This plate ties together the camera pedestal, wafer stage and light tower of a 19 kg bench instrument. Datum: middle of its top face, x toward the light.

- Four upright walls, 60 long and 8 thick, stand at the corners: x 215 to 275 at either end, outer faces at y ±95. Their feet reach 11 below the top. Each has M4 clearance holes 24.5 either side of its middle, 5.5 below the top.
- Stage bed on top: M5 screws at x 32 and 57, y ±85; two 4 x 12 dowels at x 44.5, y ±60, standing 5 proud, set it square.
- Below: a 430 x 190 plate with M5 screws at x −190, −30 and 190, y ±70. Foot pads centred at x ±245, y ±66.5 have M4 screws 18 either side in x, and 18 inward and 12 outward in y. Their M8 studs rise 4 above the pads.
- An M4 earth screw at x 231, y 20.

The top stays in view. 200 a year.

Everything is aligned from this plate, so it is one piece of aluminium 6061-T6, 550 x 190 mm, faced on both sides from 12 mm stock to 11 mm.

With all 19 kg at mid-span between the feet, 186 N x 490 / 4 = 23 N m gives about 6 MPa, so strength is no issue.

The walls sit in four notches, 60 x 8 mm, which locate them in both directions. A Ø3 relief in each inner corner lets their square edges seat. Their M4 threads run 12 mm into the notch faces at mid-thickness, with 3.5 mm of metal above and below.

The threads for lower plate and pads are blind, 8 mm deep from below, so the top stays clean. The M5 core holes go 9.6 mm deep and are finished flat, which leaves 1.4 mm; the point of a common drill at that depth would leave only 0.1 mm. The stage's M5 threads go right through. Its dowels press into holes 7 mm deep and 120 mm apart. Pockets Ø9 and 6 mm deep clear the foot studs. The earth thread is left bare when the plate is anodised.

The part in build123d (millimetres):

```python
"""Base plate. The origin is the middle of its underside, 11 below the brief's datum; z points up."""

from types import SimpleNamespace as Sizes
from build123d import *

STAGE_X = 44.5  # axis of needle and platen
END_X, END_L = 245, 60  # middle and length of pedestal (-) and tower (+)
BASE_L, BASE_W, PLATE_T, DECK_CHAMFER = 550, 190, 11, 1
FOOT_Y = 66.5
STUD_M = 8
PAD_HOLES = [(x, y) for x in (-18, 18) for y in (-18, 12)]
RELIEF_D = 3  # in the corners of the base's notches
SUB_HOLES = [(x, y) for x in (-190, -30, 190) for y in (-70, 70)]
BASE_TAP = 8
STUD_ROOM = 6
BED_PIN = Sizes(d=4, length=12, proud=5, at=60)  # two dowels hold the stage square to the optical axis
SIDE_T = 8  # thickness of the upright walls
SIDE_Y = BASE_W / 2 - SIDE_T  # inner face of side plates and arms
ROOT_X = 24.5  # screws into the base
ROOT_TAP = 12
FRONT_X = END_X - END_L / 2
STAGE = Sizes(length=330, width=70, bed=10, block_l=17, block_h=24, axis=12.5, carriage_l=50, gap=1.5, top=25, pad=0,
              rod=8, rod_y=23.5, rod_in=12, bush=(8, 10, 12), screw=8, pitch=2, lead=4, nut=(14, 20), bearing=(5, 7, 11), flange=11, shim=(5, 10),
              block_y=14, block_m=5, block_screw=25, block_sink=6, knob=(20, 19), stub=15, knob_m=4, knob_screw=6, knob_at=4.5,
              mount=(85, 12.5), mount_m=5, load=(17, 13), load_depth=12, shoe_side=0,
              rod_screw=(4, 6), rod_side=-1)  # the wafer stage's slide; only mount and mount_m, the screws of its bed, are used here
PRESS = 0.02
LEAD_IN = 0.3
BOND_AT = (231, 20)  # x and y of the screw that earths the base
PITCH = {2: 0.4, 2.5: 0.45, 3: 0.5, 4: 0.7, 5: 0.8, 6: 1, 8: 1.25}
CLEAR = {2: 2.4, 2.5: 2.9, 3: 3.4, 4: 4.5, 5: 5.5, 8: 9}
REAM_STOCK = 0.2
REAM_RUN_OUT = 0.6
UP = (0, 0, 1)
DOWN = (0, 0, -1)
BOTH = (-1, 1)
ON = (Align.CENTER, Align.CENTER, Align.MIN)
UNDER = (Align.CENTER, Align.CENTER, Align.MAX)


def at(point, out=UP, x_dir=None):
    return Plane(origin=point, x_dir=x_dir, z_dir=out).location


def four(x, y, z=0):
    return [(i * x, j * y, z) for i in BOTH for j in BOTH]


def span(size):
    return size if isinstance(size, tuple) else (-size / 2, size / 2)


def block(x, y, z, mode=Mode.ADD):
    """A box; each size is (from, to), or a length about zero."""
    (x0, x1), (y0, y1), (z0, z1) = (sorted(span(size)) for size in (x, y, z))
    with Locations((x0, y0, z0)):
        Box(x1 - x0, y1 - y0, z1 - z0, align=Align.MIN, mode=mode)


def drill(places, out, d, depth):
    with Locations(*[at(p, out) for p in places]):
        Cylinder(d / 2, depth, align=UNDER, mode=Mode.SUBTRACT)


def tap(places, out, m, depth):
    """Blind threads; the core hole goes two pitches deeper."""
    drill(places, out, m, depth)
    drill(places, out, m - PITCH[m], depth + 2 * PITCH[m])


def lead_in(places, out, d):
    with Locations(*[at(p, out) for p in places]):
        Cone(d / 2 - LEAD_IN, d / 2 + LEAD_IN, 2 * LEAD_IN, align=UNDER, mode=Mode.SUBTRACT)


def seat(places, out, d, depth):
    """Reamed holes with a lead-in; those for the dowels are 0.02 under the pins' size, for a press fit."""
    drill(places, out, d, depth)
    lead_in(places, out, d)


def ream(places, out, d, depth):
    """Blind seats; the pilot goes a little deeper."""
    seat(places, out, d, depth)
    drill(places, out, d - REAM_STOCK, depth + REAM_RUN_OUT)


with BuildPart() as plate:
    block(BASE_L, BASE_W, (0, PLATE_T))
    chamfer(plate.edges().filter_by(Axis.X).group_by(Axis.Z)[-1], DECK_CHAMFER)
    with Locations(*four(END_X, SIDE_Y + SIDE_T / 2)):  # notches for the side plates and arms
        Box(END_L, SIDE_T, PLATE_T, align=ON, mode=Mode.SUBTRACT)
    drill(four(FRONT_X + RELIEF_D / 2, SIDE_Y), DOWN, RELIEF_D, PLATE_T)
    for j in BOTH:
        tap([(i * END_X + k * ROOT_X, j * SIDE_Y, PLATE_T / 2) for i in BOTH for k in BOTH], (0, j, 0), 4, ROOT_TAP)
    tap([(x, y, 0) for x, y in SUB_HOLES], DOWN, 5, BASE_TAP)
    tap([(i * END_X + x, j * (FOOT_Y + y), 0) for i in BOTH for j in BOTH for x, y in PAD_HOLES], DOWN, 4, BASE_TAP)
    drill(four(END_X, FOOT_Y), DOWN, CLEAR[STUD_M], STUD_ROOM)
    tap([(*BOND_AT, PLATE_T)], UP, 4, BASE_TAP)
    drill([(STAGE_X + x, y, z) for x, y, z in four(*STAGE.mount[::-1], PLATE_T)], UP, STAGE.mount_m, PLATE_T)
    ream([(STAGE_X, j * BED_PIN.at, PLATE_T) for j in BOTH], UP, BED_PIN.d - PRESS, BED_PIN.length - BED_PIN.proud)

result = plate.part
```
